- Sets and holds the angle of an eccentric shaft in hand pliers, so that the crimping pressure cannot drift.
- Sits on the frame's back face, on a 5.88 mm stub with a flat 2.14 mm from its axis. A retaining ring on the stub leaves up to 1.75 mm for the wheel and its end play.
- An M2.5 pan-head screw, head 5 mm across, enters the frame 10 mm from the axis. At the middle setting it stands 13° clockwise of the flat's direction, seen from the front of the tool.
- Three settings are needed on each side of the middle one, 30° apart.
- The shaft can twist with 2.3 Nm: 9 kN acting at 0.25 mm.
- Changed with a screwdriver only, perhaps a few times in the tool's life.
- Yearly need: 50,000.

The screw can do two jobs: its shank blocks a notch and its head clamps the rim. At 10 mm radius, 2.3 Nm is only 230 N on the shank.

Twelve notches at 30 degrees go all round, which covers the seven settings needed. They are 2.9 mm wide for the 2.5 mm screw, and about 2.3 mm of metal remains between neighbours. The wheel is 21 mm across, so the notches open at the rim. Their mouths are rounded 0.5 mm.

The D-shaped bore keeps the wheel from turning on the stub, and the notches are turned 13 degrees from its flat to meet the screw.

I blank it from 1.5 mm C45 and harden it to 42 HRC, so the flat does not wear loose. The notches are wider than the sheet is thick, which suits the punches.

The model, in CadQuery:

```python
"""Adjusting wheel."""

import math

import cadquery as cq

THROW_ANGLE = 228
WHEEL_D, WHEEL_T, NOTCHES, NOTCH_D, STUB_D, STUB_FLAT = 21, 1.5, 12, 2.9, 6, 2.2
LOCK_R = 10
LOCK_ANGLE = 215

notches = (
    cq.Workplane("XY")
    .polarArray(LOCK_R, LOCK_ANGLE - THROW_ANGLE, 360, NOTCHES)
    .circle(NOTCH_D / 2)
    .extrude(WHEEL_T)
)

flat_y = math.sqrt((STUB_D / 2) ** 2 - STUB_FLAT**2)
bore = (
    cq.Workplane("XY")
    .moveTo(STUB_FLAT, flat_y)
    .threePointArc((-STUB_D / 2, 0), (STUB_FLAT, -flat_y))
    .close()
    .extrude(WHEEL_T)
)

result = (
    cq.Workplane("XY")
    .circle(WHEEL_D / 2)
    .extrude(WHEEL_T)
    .cut(notches)
    .edges("|Z")
    .filter(lambda e: abs(math.hypot(e.Center().x, e.Center().y) - WHEEL_D / 2) < 0.01)
    .fillet(0.5)
    .cut(bore)
)
```
